At two diagonal corners of an instrument carrier's open body stands this post, four a year, between lower and upper rails whose faces are 480 mm apart. Two 40 mm wide lower rails meet beneath it, with M8 screws rising 20 mm and 60 mm from the body's outer side; the upper rail sends screws down at the same two places, and a horizontal 40 mm rail, its end tapped M8, butts against the inner face, centred 170 mm above the lower end and 20 mm from the outer side. Wall sheets 2 mm thick with rubber strips must be held in two of its sides. It carries up to 600 N down and 50 N sideways at the top, outdoors, with no diagonal braces.

Walls that slide in and screws that enter the ends both suit slotted profile, so the post is an 80 x 40 mm length of anodised 6063-T6, sawn to 480 mm.

The double width does real work. One core stands over each of the two lower rails, so the post itself ties them together. Both cores are tapped M8, 26 mm deep, at each end. Two screws 40 mm apart also keep the post from turning and stiffen the corner, which has no brace.

A 9 mm cross hole runs through the outer core, 170 mm up, for the screw into the horizontal rail. A 14 mm bore, 5 mm deep, opens the slot's lips so that the screw's head can bear on the slot floor.

The side load gives 50 N x 480 mm = 24 N m, only a few MPa. The joints set the section, not the stress. The 8.2 mm slots take the sheet and its rubber strip.

The part in CadQuery (millimetres):

```python
"""Post. z = 0 is the middle of its length, so its lower end is at z = -240; the body's outer side is at x = -40, the inner face at y = 20."""

import cadquery as cq

P = 40
SLOT_W, LIP, SLOT_DEPTH = 8.2, 4.5, 11
CAVITY_W, CAVITY_DEPTH, SLOT_FLOOR_W = 20, 8, 14.5
CORE_D, CORE_THREAD = 6.8, 26
CORNER_R, VOID_D, VOID_AT = 4, 5.6, 14.5
HEAD_BORE, HEAD_BORE_DEPTH = 14, 5  # opens the slot's lips for a screw head
CLEAR = {3: 3.4, 4: 4.5, 5: 5.5, 6: 6.6, 8: 9, 10: 11, 12: 13}
BODY_Z, POST_H, MID_RAIL_Z = 400, 480, 610

cores = [(-P / 2, 0), (P / 2, 0)]
voids = [(x + i * VOID_AT, y + j * VOID_AT) for x, y in cores for i in (-1, 1) for j in (-1, 1)]

# Each 40 mm cell has a core, four corner voids, and a slot on each outer side or a chamber toward its neighbour.
floor, shoulder, lip = P / 2 - SLOT_DEPTH, P / 2 - CAVITY_DEPTH, P / 2 - LIP
half = [(floor, SLOT_FLOOR_W / 2), (shoulder, CAVITY_W / 2), (lip, CAVITY_W / 2), (lip, SLOT_W / 2), (P / 2, SLOT_W / 2)]
slot = (
    cq.Workplane("XY")
    .polyline([(x, -y) for x, y in half] + half[::-1])
    .close()
    .extrude(POST_H / 2, both=True)
)
chamber = (
    cq.Workplane("XY")
    .polyline([
        (-SLOT_DEPTH, -SLOT_FLOOR_W / 2),
        (-CAVITY_DEPTH, -CAVITY_W / 2),
        (CAVITY_DEPTH, -CAVITY_W / 2),
        (SLOT_DEPTH, -SLOT_FLOOR_W / 2),
        (SLOT_DEPTH, SLOT_FLOOR_W / 2),
        (CAVITY_DEPTH, CAVITY_W / 2),
        (-CAVITY_DEPTH, CAVITY_W / 2),
        (-SLOT_DEPTH, SLOT_FLOOR_W / 2),
    ])
    .close()
    .extrude(POST_H / 2, both=True)
)

rail = cq.Workplane("XY").box(2 * P, P, POST_H).edges("|Z").fillet(CORNER_R).cut(chamber)
for core, angles in zip(cores, ((90, 180, 270), (0, 90, 270))):
    for angle in angles:
        rail = rail.cut(slot.rotate((0, 0, 0), (0, 0, 1), angle).translate((*core, 0)))

rail = rail.cut(cq.Workplane("XY").pushPoints(cores).circle(CORE_D / 2).extrude(POST_H / 2, both=True))
rail = rail.cut(cq.Workplane("XY").pushPoints(voids).circle(VOID_D / 2).extrude(POST_H / 2, both=True))

# tapped ends
for z in (-POST_H / 2, POST_H / 2 - CORE_THREAD):
    rail = rail.cut(cq.Workplane("XY", origin=(0, 0, z)).pushPoints(cores).circle(8 / 2).extrude(CORE_THREAD))

# The screw hole runs through the core and out into the far slot.
mouth = cq.Workplane("XZ", origin=(-P / 2, -P / 2, MID_RAIL_Z - BODY_Z - P - POST_H / 2))
rail = rail.cut(mouth.circle(HEAD_BORE / 2).extrude(-HEAD_BORE_DEPTH))
rail = rail.cut(mouth.circle(CLEAR[8] / 2).extrude(-(P - SLOT_DEPTH + 1)))

result = rail
```
